A glass encoder disc, 26 mm across, 1 mm thick and with an 11.6 mm bore, must be held true on the end of a motor shaft at up to 5000 rpm and about 94 °C. Take the shaft's end as datum, rearward positive. The shaft has a 1:10 cone, 8 mm wide at −6 and 7.4 mm at 0, with an M3 thread in its end. A slot 2.2 mm wide, open at the end, runs 3.6 mm forward, with its floor 2.3 mm from the axis. The disc's front face belongs at +1.3. An optical head with its own light looks at the disc from +3.8, and a fixed wall stands at −6. The disc is centred under a camera before its adhesive cures, and must always return to the same angle. 100,000 are needed a year.

Any play here shows up as angle error, so the hub seats on the shaft's cone, which centres it without clearance. Steel grows more nearly as glass does than aluminium would, and the free-cutting grade suits a small part turned from bar. It is blackened against stray light.

The body is 15 mm across and reaches to −5, which leaves 1 mm to the fixed wall. The bore follows the cone and ends 0.5 mm beyond the shaft's tip, so the M3 screw can draw the hub up before its 2 mm end wall touches.

The disc lies on a shoulder at +1.3. Its pilot is 11.3 mm, leaving 0.15 mm all round for an elastic adhesive and for moving the disc under the camera. A 2 mm cross hole at −2 takes a pin, which slides into the shaft's slot and sets the angle. The slot is 0.2 mm wider than the pin, which by itself would leave about 3° of turn. So at every fitting the hub is turned clockwise, seen from the rear, until the pin meets the slot's side, and is held there while the screw draws it up.

The model, in OpenSCAD:

```openscad
// Disc hub. The cone centres it without play and the pin clocks it; steel, which grows nearly as the glass does. The origin is the shaft's end.

$fn = 96;
eps = 0.01;

BOLT_CLEAR = 3.4;
PIN_D = 2;
STUB_D = 8;
CONE_AT = 104.5;
SHAFT_END = 110.5;
CONE_TAPER = 1 / 10;
DISC_AT = 111.8;
DISC_BORE = 11.6;
DISC_GLUE = 0.15;

// 1 from the fixed wall before it is drawn up its cone
HUB_D = 15;
HUB_L = 5;
HUB_GAP = 0.5;
HUB_END_T = 2;
HUB_PIN_AT = -2;
HUB_PIN_L = 5;

function cone_r(station) = (STUB_D - (station - CONE_AT) * CONE_TAPER) / 2;

DISC_SEAT = DISC_AT - SHAFT_END;
HUB_END = HUB_GAP + HUB_END_T;
DISC_PILOT_R = DISC_BORE / 2 - DISC_GLUE;

// Profiles of (radius, z) to revolve about Z.
HUB_FRONT = [
    [HUB_D / 2 - 0.3, -HUB_L],
    [HUB_D / 2, 0.3 - HUB_L]
];
HUB_REAR = [
    [HUB_D / 2, DISC_SEAT],
    [DISC_PILOT_R, DISC_SEAT],
    [DISC_PILOT_R, HUB_END - 0.3],
    [DISC_PILOT_R - 0.3, HUB_END]
];
HUB_INSIDE = [
    [BOLT_CLEAR / 2, HUB_END],
    [BOLT_CLEAR / 2, HUB_GAP],
    for (z = [HUB_GAP, 0.3 - HUB_L]) [cone_r(SHAFT_END + z), z],
    [cone_r(SHAFT_END - HUB_L) + 0.3, -HUB_L]
];

module hub() {
    difference() {
        rotate_extrude()
            polygon(concat(HUB_FRONT, HUB_REAR, HUB_INSIDE));
        translate([0, HUB_D / 2 - HUB_PIN_L, HUB_PIN_AT])
            rotate([-90, 0, 0])
                cylinder(d = PIN_D, h = HUB_PIN_L + eps);
    }
}

hub();
```
